Shows a jointer's user how deep the cut is set.

- It sits on the flat, painted front of an iron casting. A pointer on the sliding table passes over that face along a line sloping 30 degrees.
- Datum: the pointer's tip at zero depth. The tip moves 25.4 mm down the slope for the full 12.7 mm (1/2 inch) of depth.
- Users read sixteenths of an inch.
- An 8 mm pin stands out of the casting 43 mm down the slope.
- No load, but chips and hands rub over it, and it is wiped clean.
- 1,500 a year.

The marks must outlast rubbing, so they are engraved rather than printed. The plate is 1 mm aluminium 5052-H32, 40 x 12 mm, engraved and cut out on the same laser. It has no holes and is glued to the casting.

A slope of 30 degrees doubles the movement, so a sixteenth of an inch of depth (1.59 mm) becomes 3.175 mm along the plate. Nine marks cover zero to half an inch. Every second one is 7 mm long and the others 4 mm, so eighths can be picked out at a glance. The marks are 0.2 mm wide and 0.3 mm deep.

The plate runs 6 mm past the zero mark and 8.6 mm past the last one. It ends 34 mm down the slope, 5 mm short of the pin. The 2 mm corners leave no point to catch a cloth. They don't blunt the edges, which the laser leaves square and may leave burred, so the edges and marks are deburred before the plate is glued on.

CAD program (FreeCAD, mm):

```python
"""Depth scale.

The origin is the middle of the plate's back; x points down the slope and z out of the casting.
The zero mark, where the pointer's tip stands at zero depth, is at x = -14.
SCALE_S and CATCH_S are the places of the plate's middle and of the pointer at zero depth, measured up the slope.
"""

from math import radians, sin
import FreeCAD as App
import Part
from FreeCAD import Vector

SLOPE = 30
SIN = sin(radians(SLOPE))
FULL_DEPTH = 12.7
CATCH_S = 104
SCALE_L = 40
SCALE_W = 12
SCALE_S = 90
TICKS = 9

SCALE_TICKS = [(SCALE_S - CATCH_S + k * FULL_DEPTH / SIN / (TICKS - 1), 1 if k % 2 else -2) for k in range(TICKS)]  # sixteenths of an inch of depth

plate = Part.makeBox(SCALE_L, SCALE_W, 1, Vector(-SCALE_L / 2, -SCALE_W / 2, 0))
plate = plate.makeFillet(2, [e for e in plate.Edges if e.BoundBox.ZLength > 0.5])
for x, y in SCALE_TICKS:
    tick = Part.makeBox(0.2, SCALE_W / 2 - 1 - y, 0.3, Vector(x - 0.1, y, 0.7))
    plate = plate.cut(tick)

result = plate
Part.show(result)
```
